This plate is the backbone of a small racing quadcopter. Everything else is fixed to it. Datum: craft centre, upper face; y forward.

- Four arms lie against the underside on the diagonals. Each is held by two M3 press nuts, 21 and 39 mm from the centre. The nuts go in from above: hole 4.2 mm, shank 2.5 mm long, which must not touch the arm.
- Four M3 countersunk studs on a 20 x 20 mm square, heads 6 mm wide and 1.7 mm high, flush below.
- Four M3 standoffs at (±10.8, 35.2) and (±10.8, -28), screwed from below.
- A video transmitter, 16 x 14 mm, lies at the centre. With tape and plug it is 3.8 mm high; a circuit board hangs 3.4 mm above the face. It gives off up to 2 W. Its antenna cable leaves backward and its four wires to the right, above the face.
- Each arm pulls its inner nut with 47 N in flight. A crash pushes an outer screw sideways with 271 N, which this plate shares with the one below the arms.
- Dry, dusty air. 200 a year.

The nut's shank settles the thickness. At 2.5 mm long it would stand out of a 2 mm plate and hold the arm off; 3 mm covers it. The same 3 mm takes the studs' countersinks, 1.7 mm deep, from below.

The transmitter is 0.4 mm too high for its gap, so it sits in a bay 1.5 mm deep, which leaves 1.1 mm over its plug. A channel 5 mm wide and just as deep joins the bay to the windows before and behind it. Phenolic laminate insulates the board but is a poor heat sink, so an 11 mm hole through the bay's floor lets air reach the transmitter. Its temperature has to be tested.

The plate is routed: holes, the studs' countersinks and the outline's lower chamfer from below; bay, windows, outline with its upper chamfer and the nut holes' 0.3 mm lead-ins from above. Lobes of 4 mm radius surround the outer nuts and leave 1.9 mm beside each hole. Three triangular windows save mass, with 0.8 mm corners for the cutter. Slots near the lobes take cable ties; two more lie beside the bay.

The model, in CadQuery:

```python
"""Middle plate. z = 0 is its lower face; the brief's datum, the upper face, lies at z = 3."""

import math
import cadquery as cq

MIDDLE_T = 3
QUADRANTS = [(1, -1), (1, 1), (-1, -1), (-1, 1)]  # rotors 1 to 4: rear right, front right, rear left, front left
ARM_SCREWS = (21, 39)  # from the centre, along the arm
STACK_PITCH = 20  # standard 20 x 20 stack, M3
POST_X = 10.8
POST_FRONT = 35.2
POST_REAR = -28
CLEAR_HOLE = 3.2
LEAD_IN = 0.3
SINK_D = 6.6
PLATE_CHAMFER = 0.4
LOBE_R = 4
LOBE_AT = ARM_SCREWS[1] / math.sqrt(2)
EAR_R = 3.3  # round a standoff
FLANK = (22.2, 7, -6)  # hollow between a lobe and the side
MIDDLE_TAIL = [(0, -36, -10), (POST_X, POST_REAR, EAR_R), (18, -32, -4.7)]
MIDDLE_NOSE = [(20, 33.7, -5), (POST_X, POST_FRONT, EAR_R), (0, 77.3, -40)]
MIDDLE_WINDOWS = [(25.3, 33.3, 8.3, 0), (20.3, 12.4, 8, 0), (20.3, 12.4, 8, 180)]
WINDOW_R = 0.8
TIE_SLOTS = [(15, 25.5, 48), (14.3, -23.2, -48)]  # x, y, angle
TIE_SLOT = (5.6, 2)
SIDE_SLOT_X = 11.2
SIDE_SLOT = (10.5, 2.4)
BAY = (16.6, 14.6, 1.5)  # for the video transmitter, whose antenna plug stays 1.1 under the speed controller's board
BAY_HOLE = 11
CHANNEL_W = 5  # cable channel from the bay to the front and rear windows
CHANNEL_L = 32
PRESS_HOLE = 4.2  # press nut M3 for laminates


def diagonal(reach):
    """The four points at this distance from the centre, one on each arm."""
    return [(sx * reach / math.sqrt(2), sy * reach / math.sqrt(2)) for sx, sy in QUADRANTS]


CLAMP_HOLES = [p for reach in ARM_SCREWS for p in diagonal(reach)]
STACK_HOLES = [(sx * STACK_PITCH / 2, sy * STACK_PITCH / 2) for sx, sy in QUADRANTS]
FRONT_POSTS = [(POST_X, POST_FRONT), (-POST_X, POST_FRONT)]
REAR_POSTS = [(POST_X, POST_REAR), (-POST_X, POST_REAR)]
POSTS = FRONT_POSTS + REAR_POSTS


def both_sides(half):
    """An outline's right half, from rear to front, followed by its mirror image."""
    return half + [(-x, *rest) for x, *rest in half[::-1] if x]


def band(circles):
    """The outline of a band pulled anticlockwise round circles (x, y, radius): arcs joined by tangents."""
    leaves = []
    for (x0, y0, r0), (x1, y1, r1) in zip(circles, circles[1:] + circles[:1]):
        leaves.append(math.atan2(y1 - y0, x1 - x0) - math.acos((r0 - r1) / math.hypot(x1 - x0, y1 - y0)))
    rim = lambda c, angle: (c[0] + c[2] * math.cos(angle), c[1] + c[2] * math.sin(angle))
    outline = cq.Workplane("XY").moveTo(*rim(circles[0], leaves[-1]))
    for k, circle in enumerate(circles):
        way = math.copysign(1, circle[2])
        sweep = way * ((way * (leaves[k] - leaves[k - 1])) % math.tau)
        if k:
            outline = outline.lineTo(*rim(circle, leaves[k - 1]))
        outline = outline.threePointArc(rim(circle, leaves[k - 1] + sweep / 2), rim(circle, leaves[k]))
    return outline.close()


def triangle(base, apex, half, turn):
    """A lightening window with the round corners that a cutter leaves."""
    return (
        cq.Workplane("XY")
        .polyline([(-half, base), (half, base), (0, apex)])
        .close()
        .extrude(MIDDLE_T)
        .edges("|Z")
        .fillet(WINDOW_R)
        .rotate((0, 0, 0), (0, 0, 1), turn)
    )


def lobes():
    """The right side of both clamping plates: rear lobe, flank, front lobe."""
    x, y, r = FLANK
    return [(LOBE_AT, -LOBE_AT, LOBE_R), (x, -y, r), (x, y, r), (LOBE_AT, LOBE_AT, LOBE_R)]


def middle_outline():
    return band(both_sides(MIDDLE_TAIL + lobes() + MIDDLE_NOSE))


def middle_slots():
    slots = cq.Workplane("XY")
    for side in (1, -1):
        for x, y, angle in TIE_SLOTS:
            slots = slots.pushPoints([(side * x, y)]).slot2D(*TIE_SLOT, side * angle)
        slots = slots.pushPoints([(side * SIDE_SLOT_X, 0)]).slot2D(*SIDE_SLOT, 90)
    return slots.extrude(MIDDLE_T)


def recess(length, width):
    """A pocket in the upper face, as deep as the transmitter's bay."""
    return (
        cq.Workplane("XY", origin=(0, 0, MIDDLE_T - BAY[2]))
        .rect(length, width)
        .extrude(BAY[2])
        .edges("|Z")
        .fillet(WINDOW_R)
    )


plate = middle_outline().extrude(MIDDLE_T).faces("|Z").edges().chamfer(PLATE_CHAMFER)
for window in MIDDLE_WINDOWS:
    plate = plate.cut(triangle(*window))
plate = plate.cut(middle_slots())
plate = plate.cut(recess(BAY[0], BAY[1])).cut(recess(CHANNEL_W, CHANNEL_L))

plate = (
    plate.copyWorkplane(cq.Workplane("XY", origin=(0, 0, MIDDLE_T)))
    .pushPoints([(0, 0)])
    .hole(BAY_HOLE)
    .pushPoints(CLAMP_HOLES)
    .cskHole(PRESS_HOLE, PRESS_HOLE + 2 * LEAD_IN, 90)
    .pushPoints(POSTS)
    .hole(CLEAR_HOLE)
)
# the stack's screws are sunk into the lower face
lower_face = cq.Workplane(cq.Plane(origin=(0, 0, 0), xDir=(1, 0, 0), normal=(0, 0, -1)))
plate = plate.copyWorkplane(lower_face).pushPoints(STACK_HOLES).cskHole(CLEAR_HOLE, SINK_D, 90)

result = plate
```
